Between the saw's carriage and the cross arm bolted under it we need a packing piece. Take the carriage's flat underside as z = 0, going down, and the spindle's axis as x = y = 0.

The carriage runs between two fixed guide strips, 293 mm apart, whose lower faces are at z = 5; the ends of the M12 bolts that hold them stand out 1 mm more, to z = 6. The cross arm passes under strips and bolts and must never rub. It is 152 mm deep, from y = 30 to 182. Six M16 bolts go through everything, at x ±120, y 68 and 144, and at x ±42, y 155; each is tightened to about 60 kN. The spindle's housing, 160 mm across, comes down through the middle.

The joint passes up to 25 kN of feed thrust along y. One for each saw, four saws a year, wet with seawater.

Thickness is the real decision. The strips hang 5 mm below the carriage and their bolts' ends 6 mm, so an 8 mm plate puts the cross arm 3 mm clear of the strips and 2 mm clear of the bolts.

Six loose washers would do the same, but the thrust crosses this joint by friction and tips the arm as well, so I want a broad seat. The bolts give 6 x 60 kN x 0.12 = 43 kN against 25 kN. The piece is one plate of S355, laser-cut; stock plate is flat enough, so nothing is milled.

It covers the arm's full 152 mm depth. Its width is 284 mm, which leaves 4.5 mm to the guide strip on each side. A round relief of 84 mm radius clears the spindle's housing by 4 mm. The six holes are 17.5 mm, so the plate hangs on the bolts without having to locate anything.

The part in build123d (millimetres):

```python
"""Yoke shim."""

from build123d import *

CARRIAGE_X = 144
SHIM_T = 8
YOKE_Y = (30, 182)
OUTER_YOKE_BOLTS, STRIKER_BOLTS = [(x, y) for x in (-120, 120) for y in (68, 144)], [(-42, 155), (42, 155)]
YOKE_BOLTS = OUTER_YOKE_BOLTS + STRIKER_BOLTS
SPIGOT_D = 160
CLEAR = {6: 6.6, 8: 9, 10: 11, 12: 13.5, 16: 17.5, 20: 21}


def pierce(d, spots):
    """Round holes in the sketch that is being drawn."""
    with Locations(*spots):
        Circle(d / 2, mode=Mode.SUBTRACT)


def yoke_plan(half):
    with BuildSketch() as plan:
        with Locations((0, sum(YOKE_Y) / 2)):
            RectangleRounded(2 * half, YOKE_Y[1] - YOKE_Y[0], 8)
        Circle(SPIGOT_D / 2 + 4, mode=Mode.SUBTRACT)
    return plan.sketch


with BuildPart() as shim:
    with BuildSketch():
        add(yoke_plan(CARRIAGE_X - 2))
        pierce(CLEAR[16], YOKE_BOLTS)
    extrude(amount=SHIM_T)

result = shim.part
```
